A small table stands on a platform and carries a swinging arm on a cross shaft below its top. This leg supports the table on the arm's side. Three identical ones stand in a row, so three are needed a year.

From the underside of the table top, midway between the leg's screws:
- two M3 screws come down through the top, 11 mm apart, across the shaft;
- the shaft's axis lies 48.5 mm below and 4 mm to one side;
- the platform is 77.5 mm below, with a 1 mm rubber pad between;
- in two of the legs the shaft runs in a pressed bush of 8 mm outside diameter; in the third the 5.9 mm shaft must pass without touching.

The arm's landing can pull on the shaft, level and square to its axis, with about 200 N for a moment. The table top carries 16 N.

With only a top end, a bottom end and one bore, this is a piece of flat bar. I saw 6061, 22 by 6 mm, to 76.5 mm and make all holes in a jig, so that the three bores line up.

The top end has two M3 threads 10 mm deep, each with 1.5 mm of metal on both sides in the 6 mm thickness. The bore is reamed to 8 mm, 4 mm off the middle, which leaves 3 mm to the nearer edge. Both its mouths have a 0.3 mm chamfer, so a bush can be pressed in from either side.

In the third leg the same bore stays empty and gives the shaft about 1 mm all round. One drawing and one jig setting therefore serve all three places.

The landing's pull bends the leg, most of all just under the table top. If one leg takes the whole 200 N, that is 200 × 48.5 = 9700 N mm. Less the two threads, the 22 by 6 mm section has a modulus of about 440 mm³, so it sees 22 N/mm²; 6061-T6 yields at about 240. The screw farther from the edge on which the leg tips is drawn with 9700 / 16.5 = 590 N, which an M3 screw holds.

The model, in CadQuery:

```python
"""Bearing leg."""

import cadquery as cq

EDGE = 0.3  # lead-in chamfers
PLATFORM_Z = 254
DECK_Z = 334
DECK_T = 2.5
UNDER_DECK = DECK_Z - DECK_T
LEG_W = 22
BEARING_T = 6
LEG_SCREWS = 11
LEG_TAP = 10
PAD_T = 1
LEG_H = UNDER_DECK - PLATFORM_Z - PAD_T
BEARING_LEGS = [(4, -95), (4, 13.2), (4, 106)]
BUSH_D = 8
ROOT_Z = 283


def mouths(part, diameter):
    """The two end edges of the bore of this diameter."""
    return part.edges("%CIRCLE").filter(lambda edge: abs(edge.radius() - diameter / 2) < 0.001)


def leg_bar(thickness):
    """Hangs from z = 0."""
    return (
        cq.Workplane("XY")
        .rect(LEG_W, thickness)
        .extrude(-LEG_H)
        .faces(">Z")
        .workplane(origin=(0, 0, 0))
        .rarray(LEG_SCREWS, 1, 2, 1)
        .hole(3, LEG_TAP)
    )


bore = cq.Workplane("XZ", origin=(-BEARING_LEGS[0][0], 0, ROOT_Z - UNDER_DECK)).circle(BUSH_D / 2).extrude(BEARING_T, both=True)
leg = leg_bar(BEARING_T).cut(bore)
leg = mouths(leg, BUSH_D).chamfer(EDGE)

result = leg
```
